The plate joins a syringe's plunger to the moving cage of a toy claw. Datum: the plunger's axis; bearings counter-clockwise from above.

- Plunger: four ribs, 11 mm across and 0.8 mm thick, at 50°, 140°, 230° and 320°, not to turn. A 12.4 mm piston tops it; its 15.5 mm thumb pad pushes up underneath with 12 N.
- Three walls, 2 mm thick, at 90°, 210° and 330°, inner faces at 30 mm radius. Their foot tongues, 12.75 mm long, are held by friction against 8.4 N each, or 25 N on one.
- One lug tab per wall, 2 mm thick, from 32 to 34.5 mm radius, centred 2.2 mm counter-clockwise of the wall's middle; kept from moving outward.
- Three clips, 2 mm thick, at 10°, 130° and 250°: throats at 35 mm radius, 0.4 mm barbs between 31.3 and 29.5 mm, 8.4 N each.
- No glue. Used wet. 50,000 a year.

A round hole for the 12.4 mm piston would leave the thumb pad 1.5 mm to bear on. So the plate goes on from the side, through a slot open to the rim. The slot is 8.8 mm wide: the ribs, standing diagonally, take 8.3 mm of it and can't turn. The pad bears on 3.3 mm of wood at each side.

The slot opens at 275°, clear of the clip at 250° and the wall at 330°. Behind its square end about 28 mm of wood joins the two halves.

The plate is a 75 mm disc, laser-cut from 2 mm plywood with the outer grain across the slot. Wall slots of 12.5 × 2.2 mm grip the tongues by their ends, with 0.25 mm of interference. They should hold 16 N each, to be tested; a lone jam can exceed that. A branch on each slot locks the lug's tab. Rim notches and barb holes take the clips.

CAD program (build123d, mm):

```python
"""Lower floor. Floor of the lower cage: its slot slides round the plunger's ribs and keys them, and it bears on the thumb pad."""

from build123d import *

SHEET = 2
SLIP = 0.2  # play of a tab, clip or barb in its slot, and of a tenon across the sheet, so that it grips by its ends only
SIDE_PLAY = 0.2  # between two plates that turn on each other
FINGERS = 3
FINGER_AT = [90 + k * 360 / FINGERS for k in range(FINGERS)]
DISC_D = 75
WALL_R = 30  # from the axis to the inner face of a wall
MORTISE = 12.5
LUG_TAB = 2.5  # under each lug, next to the wall; it stands in the floor, so that the lug can't be drawn out
PAD_SLOT_W, PAD_SLOT_AT = 8.8, 275  # width, and the bearing toward which it opens
NOTCH_DEEP = 2.5  # a clip is halved into the rims
CATCH_WEB, CATCH_L = 3.5, 2.5  # wood between a notch and the hole for the barb, and that hole's length
LOWER_CLIP_TURN = 40
BESIDE = SHEET + SIDE_PLAY  # from the finger's middle to that of a plate beside it
NOTCH_R = DISC_D / 2 - NOTCH_DEEP
LOWER_LUGS_AT = [BESIDE]


def wall_mortises(lugs_at=()):
    """The three tangential slots that take the walls' tenons; in a floor, each has a branch for every lug's tab."""
    with BuildSketch(mode=Mode.PRIVATE) as slots:
        with PolarLocations(WALL_R + SHEET / 2, FINGERS, FINGER_AT[0]):
            Rectangle(SHEET + SLIP, MORTISE)
            for v in lugs_at:
                with Locations((SHEET / 2, v)):
                    Rectangle(LUG_TAB + SLIP, SHEET + SLIP, align=(Align.MIN, Align.CENTER))
    return slots.sketch


def clip_seats(turn):
    """The three notches in a rim that take the clips, each with a hole behind it for a barb."""
    with BuildSketch(mode=Mode.PRIVATE) as seats:
        with PolarLocations(NOTCH_R, FINGERS, FINGER_AT[0] + turn):
            Rectangle(2 * NOTCH_DEEP, SHEET + SLIP, align=(Align.MIN, Align.CENTER))
            with Locations((-CATCH_WEB, 0)):
                Rectangle(CATCH_L, SHEET + SLIP, align=(Align.MAX, Align.CENTER))
    return seats.sketch


def rib_slot(bearing, reach):
    """A slot from the axis outward, whose square end keys the plunger's four ribs."""
    with BuildSketch(mode=Mode.PRIVATE) as slot:
        with Locations(Rot(0, 0, bearing) * Pos(-PAD_SLOT_W / 2, 0)):
            Rectangle(PAD_SLOT_W / 2 + reach, PAD_SLOT_W, align=(Align.MIN, Align.CENTER))
    return slot.sketch


with BuildPart() as floor:
    with BuildSketch():
        Circle(DISC_D / 2)
        add(wall_mortises(LOWER_LUGS_AT), mode=Mode.SUBTRACT)
        add(clip_seats(LOWER_CLIP_TURN), mode=Mode.SUBTRACT)
        add(rib_slot(PAD_SLOT_AT, DISC_D), mode=Mode.SUBTRACT)
    extrude(amount=SHEET)

result = floor.part
```
